Where a robot's cable bundle runs through the side trays of shoulder and upper arm, it must be tied down so that the joints' motion does not drag it about. One design should serve both places.

Measure from the tray's floor, which has two M4 threads 50 mm apart. The bundle passes square to the line through them, 32 mm wide and 21 mm deep, with its middle 21 mm up in one tray and 23 in the other. The tray's cover is 35 mm up. Each link is also earthed here: a ring terminal for 2.5 mm² wire needs an M4 stud on bare, conducting metal. The load is the tug of a moving bundle, a few tens of newtons. 1,200 a year, two for each arm.

One bend gives a foot for the screws and an upright for the ties, so this is an angle of 1.5 mm DC01 steel, laser-cut, bent and zinc-plated. The zinc conducts, so the earth stud can be pressed straight into the foot.

The upright is 60 mm wide and 31 high, 4 mm under the cover. Its notch is 36 mm wide and open at the top, so the bundle is laid in after the bracket is screwed down, without threading plugs through. The sill is 6.5 mm up. That leaves room for a clip-on edge guard under the bundle in both trays, and its corners are rounded by 6 mm.

A 12 mm ear remains on each side, with a 5 mm hole in its middle for a cable tie. The foot is 20 mm deep with two 4.5 mm holes 14 mm from the upright, which leaves a key clear of the bend.

The part in CadQuery (millimetres):

```python
"""Cable bracket."""

import cadquery as cq


def grid(xs, ys):
    return [(x, y) for x in xs for y in ys]


def both(size):
    return -size, size


BRACKET_T = 1.5
CLEARANCE = {3: 3.4, 4: 4.5, 5: 5.5, 6: 6.6, 8: 9, 10: 11}
EARTH_STUD = (4, 8)
BRACKET_HALF, BRACKET_FOOT, BRACKET_H, BRACKET_GAP, BRACKET_HOLES = 30, 20, 31, 18, grid(both(25), [-14])
BRACKET_SILL, TIE_HOLES, TIE_HOLE = 6.5, grid(both(24), [19]), 5
BRACKET_EARTH = (13, -12)


def angle(foot, height, half):
    """A bent angle: the foot lies on z = 0 toward -y, and the upright rises behind y = 0."""
    t = BRACKET_T
    return (
        cq.Workplane("YZ")
        .polyline([(-foot, 0), (t, 0), (t, height), (0, height), (0, t), (-foot, t)])
        .close()
        .extrude(half, both=True)
        .edges(cq.selectors.NearestToPointSelector((0, t, 0)))
        .fillet(2 * t)
        .edges(cq.selectors.NearestToPointSelector((0, 0, t)))
        .fillet(t)
    )


notch = (
    cq.Workplane("XY")
    .box(2 * BRACKET_GAP, 4, BRACKET_H + 10 - BRACKET_SILL, centered=(True, False, False))
    .edges("|Y")
    .fillet(6)
    .translate((0, -1, BRACKET_SILL))
)
foot_holes = cq.Workplane("XY").pushPoints(BRACKET_HOLES).circle(CLEARANCE[4] / 2).extrude(BRACKET_T)
tie_holes = cq.Workplane("XZ").pushPoints(TIE_HOLES).circle(TIE_HOLE / 2).extrude(-BRACKET_T)
earth_hole = cq.Workplane("XY").pushPoints([BRACKET_EARTH]).circle(EARTH_STUD[0] / 2).extrude(BRACKET_T)

bracket = (
    angle(BRACKET_FOOT, BRACKET_H, BRACKET_HALF)
    .cut(foot_holes)
    .cut(notch)
    .cut(tie_holes)
    .cut(earth_hole)
)

result = bracket
```
